Hands must not get into the front corner of the lift mast, where a ram and chains run. Design the cover for the far side.

Datum: mast centreline, front face of the mast's cross ties, floor.
- Ties, at heights 1,340 to 1,580 and 1,660 to 1,790: sides at 353 mm from the centreline, front corners rounded at 23 mm.
- The mast rail begins 82 mm behind the datum face.
- M6 threads 55 mm behind the face, at heights 850, 1,076 and 1,528: the top one in the lower tie's side, the others in tabs flush with it.
- A clear 5 mm screen is held on the cover's front by M6 screws at 287 mm, heights 1,000 and 1,200. Its edge is at 305.
- Housings on the ties' front: their backs reach out to 265 mm; their side walls, up to 350 mm out, end 1.9 mm ahead of the face.
- The battery lid ends 3 mm ahead of the face; the body's sides, with their inner faces at 390 mm, end at height 770 and sweep up to 840 over the last 70 mm toward the lid. The lowered mast is 1,950 high.

It gets bumped and is replaced on site. Yearly: 200.

The cover carries only the edge of a screen, so it is 1.9 mm DC01 sheet, laser-cut, bent once in a press brake with a radius punch, welded to its foot plate and powder-coated. That thickness also leaves 1 mm to the battery lid.

It is one tall angle, from height 775, just above the body, to the top of the lowered mast. Its inside radius equals the ties' corner, so it lies flat on both. The front leg ends at 267 mm, 2 mm beside the housings' backs, and passes 38 mm behind the screen, enough for the screen's screws. The side leg runs 95 mm back and overlaps the rail by 13 mm, which closes the corner above the body.

At the foot the angle alone would leave the corner open: between its outside, at 355 mm, and the body's side, at 390 mm, a gap 35 mm wide would let a hand down and under the cover's edge into the mast. So a flat 1.9 mm plate is welded on outside along the foot. It runs from the ties' front face, 3 mm behind the battery lid, to the cover's rear edge, and stands out 32 mm. That leaves 3 mm beside the body's side where it sweeps up, and 6 mm across the corner where it ends 5 mm below the plate: too narrow for a finger. The cover is lifted 70 mm, over the sweep, before it comes away sideways.

Three screws from the side hold it, so once the screen's two screws are out as well, a dented cover is changed without touching the mast. At the screen's two screws the sheet is too thin for a thread and takes self-clinching M6 nuts from behind.

CAD program (FreeCAD, mm):

```python
"""Far mast cover. x runs rearward, with the ties' front face at x = 490; y counts from the mast's centreline, z from the floor."""

import math
import FreeCAD as App
import Part
from FreeCAD import Vector

T2 = 1.9
T8 = 7.94
CLEAR = {3: 3.4, 4: 4.5, 5: 5.5, 6: 6.6, 8: 9, 10: 11, 12: 13.5, 16: 17.5}
CLINCH_HOLE = {4: 5.4, 5: 6.4, 6: 8.7}  # for self-clinching nuts
MAST_TOP = 1950
OUTER_Y = 345
TIE_X = 490
TIE_BEND_R = 15
MAST_COVER_Z, MAST_COVER_Y, MAST_COVER_END_X = 775, 267, 585
MAST_COVER_SCREW_X, MAST_COVER_SCREW_Z = 545, (850, 1076, 1528)
MAST_COVER_FOOT = 32  # the foot plate stands out this far, which leaves 3 to the body's side
PANE_SCREWS = [(287, z) for z in (1000, 1200)]


def rounded_block(x0, y0, x1, y1, radius):
    """A block of the cover's height, with its corner at (x0, y1) rounded."""
    z = MAST_COVER_Z
    start = Vector(x0, y1 - radius, z)
    middle = Vector(x0 + radius * (1 - math.sqrt(0.5)), y1 - radius * (1 - math.sqrt(0.5)), z)
    end = Vector(x0 + radius, y1, z)
    arc = Part.Arc(start, middle, end).toShape()
    sides = Part.makePolygon([end, Vector(x1, y1, z), Vector(x1, y0, z), Vector(x0, y0, z), start])
    face = Part.Face(Part.Wire([arc] + sides.Edges))
    return face.extrude(Vector(0, 0, MAST_TOP - MAST_COVER_Z))


def drill(places, way, diameter, depth):
    """Cutters for holes through a wall that faces the given way, from each place inward."""
    return [Part.makeCylinder(diameter / 2, depth + 1, p + way * 0.5, way * -1) for p in places]


y = OUTER_Y + T8 + T2
bend_r = TIE_BEND_R + T8  # inside the bend

outside = rounded_block(TIE_X - T2, MAST_COVER_Y, MAST_COVER_END_X, y, bend_r + T2)
inside = rounded_block(TIE_X, MAST_COVER_Y - 1, MAST_COVER_END_X + 1, y - T2, bend_r)

# the foot plate, welded on outside; it follows the bend
foot = Part.makeBox(MAST_COVER_END_X - TIE_X, MAST_COVER_FOOT + 30, T2, Vector(TIE_X, y - 30, MAST_COVER_Z))
cover = outside.fuse(foot).cut(inside)

holes = drill([Vector(MAST_COVER_SCREW_X, y, z) for z in MAST_COVER_SCREW_Z], Vector(0, 1, 0), CLEAR[6], T2)
holes += drill([Vector(TIE_X - T2, *p) for p in PANE_SCREWS], Vector(-1, 0, 0), CLINCH_HOLE[6], T2)

result = cover.cut(holes).removeSplitter()
Part.show(result)
```
